- Covers two rope sheaves at the end of a leg tube. It must keep slack ropes in their grooves, and fingers and cloth out.
- Datum: the tube's end, on its centre line; z into the tube, y fore-aft.
- An end plate covers the tube down to z −6. It has two M3 threads at x −4, y ±10. Two M4 screw heads, 7 mm across and 4 high, stand under it at x ±12, y 0. Over each sheave it ends 8 mm outward of the sheave's centre.
- Sheaves: 44 mm across, 10 thick, centred at x 14.5, y ±38.5, z −29. Each stands at 45°, so that its 3 mm rope comes down at x 0, y ±24 and goes back up at x 29, y ±53.
- Each sheave runs in a fork of the plate: 18 mm over its cheeks, 11.2 between them, 16 mm wide, ending at z −37.
- Ropes may go slack at any time. Dry room.
- Eight a year. It must come off without disturbing the sheaves.

A slack 3 mm rope leaves its groove only if it finds a gap it fits. Each hood therefore follows its sheave's rim at 0.8 mm, with a 2 mm wall, and is open only upward, where the ropes run.

That opening still lets fingers and cloth in. Outside the end plate's edge it is 11.2 by 14.8 mm, and the rope runs onto its sheave at most 23 mm below. The guard can't close it: a roof there would hit the sheave as the guard slides on from below. The end plate's designer is therefore asked to carry the plate out over each hood's outer end, 15.2 mm wide and to 24.8 mm outward of the sheave's centre, with only a slot 6 mm wide, centred on the rope where it passes the plate and open at the plate's edge. The hoods end at z −6, and so meet the longer plate's underside. Until the plate has this, fingers and cloth can still reach the sheave, and the leg isn't to be run.

The hoods are 11.2 mm wide inside, like the forks, and 15.2 outside, so their sides would hit the fork's cheeks. A notch 19 mm wide in each hood clears the cheeks by 1.5 mm all round. The guard then slides on from below and comes off the same way, with sheaves and pins left in place.

A strip 8 mm wide and 3 mm thick joins both hoods under the plate and takes the two screws. One piece needs only these two, and each hood steadies the other.

Two hoods 46 mm deep inside, with 2 mm walls, would be awkward to mill. A mould could draw them straight along z, but eight a year do not pay for one. Printed PA12 makes them as they are.

CAD program (OpenSCAD, mm):

```openscad
// Sheave guard. Two hoods on a foot. They keep a slack rope in its sheave's groove, and, once the end plate is carried out over them, fingers and cloth out of it.

$fn = 96;

TAIL_T = 6;
MUSCLE_Y = 24;
SHEAVE_R = 20.5;
SHEAVE_LIP = 1.5;
SHEAVE_SKEW = 45;
SHEAVE_DROP = TAIL_T + 1 + SHEAVE_R + SHEAVE_LIP;  // below the tube's end
SHEAVE_X = SHEAVE_R * sin(SHEAVE_SKEW);
SHEAVE_Y = MUSCLE_Y + SHEAVE_R * cos(SHEAVE_SKEW);
FORK_W = 18;
FORK_PAST = 8;
FORK_GAP = 11.2;
KEEPER_GAP = 0.8;
KEEPER_WALL = 2;
KEEPER_SCREWS = [[-4, -10], [-4, 10]];

inner = SHEAVE_R + SHEAVE_LIP + KEEPER_GAP;
foot = -TAIL_T - 3;
outer = inner + KEEPER_WALL;
rise = SHEAVE_DROP - TAIL_T;
eps = 0.01;

// From the tube's end: Z along the sheave's pin, X down the link.
module sheave_place(s) {
    translate([SHEAVE_X, s * SHEAVE_Y, -SHEAVE_DROP])
        rotate([0, 90, s * (180 - SHEAVE_SKEW)])
            children();
}

// A half circle round the sheave, with straight sides up to the given height.
module hood_profile(r, height) {
    translate([-height, -r]) square([height, 2 * r]);
    intersection() {
        circle(r);
        translate([0, -r]) square(2 * r);
    }
}

difference() {
    union() {
        for (s = [-1, 1])
            sheave_place(s)
                linear_extrude(FORK_GAP + 2 * KEEPER_WALL, center = true)
                    hood_profile(outer, rise);
        translate([KEEPER_SCREWS[0][0] - 4, -MUSCLE_Y, foot])
            cube([8, 2 * MUSCLE_Y, 3]);
    }
    for (s = [-1, 1])
        sheave_place(s) {
            linear_extrude(FORK_GAP, center = true)
                hood_profile(inner, outer);
            translate([FORK_PAST + 1.5 - outer, 0, 0])
                cube([2 * outer, 2 * FORK_PAST + 3, FORK_W], center = true);
        }
    for (p = KEEPER_SCREWS)
        translate([p[0], p[1], foot - eps])
            cylinder(d = 3.4, h = 3 + 2 * eps);
}
```
